- Joins a control panel to the top of its post.
- The post is a 40 x 40 mm steel tube, cut square; its centre is the datum.
- The panel is a sheet-metal box with a flat underside, 400 mm wide and 100 mm deep, centred over the post. It has two 6.6 mm holes, 36 mm to the left and right of the datum, backed inside by a 6 mm bar.
- M6 screws come down through the box from inside.
- Load: the panel's weight, about 10 kg, and a 100 N push on a button 138 mm above the underside.
- The panel must come off for service.
- 20 a year.

A tube's open end offers nothing to screw into, so it gets a flat plate: 100 mm of 60 x 8 bar, sawn, drilled and welded on top of the post.

The two M6 threads lie 36 mm from the centre. That keeps them 13 mm outside the post's walls, clear of the weld. In 8 mm of steel the thread is 1.3 diameters long, so no nuts are needed under the plate, and the panel lifts off from above.

A push of 100 N at 138 mm tips the panel with 14 N m. The plate is 60 mm deep, so the screws work on a 30 mm lever and carry 230 N each. The plate reaches 10 mm beyond the post at front and back, and stays hidden under the 100 mm deep box.

CAD program (CadQuery, mm):

```python
"""Panel foot."""

import cadquery as cq

PANEL_FOOT = (60, 8)
PANEL_FOOT_LENGTH = 100
PANEL_FOOT_SCREWS = (-36, 36)

foot = (
    cq.Workplane("XY")
    .box(PANEL_FOOT_LENGTH, *PANEL_FOOT)
    .faces(">Z")
    .workplane()
    .pushPoints([(x, 0) for x in PANEL_FOOT_SCREWS])
    .hole(6)
)

result = foot
```
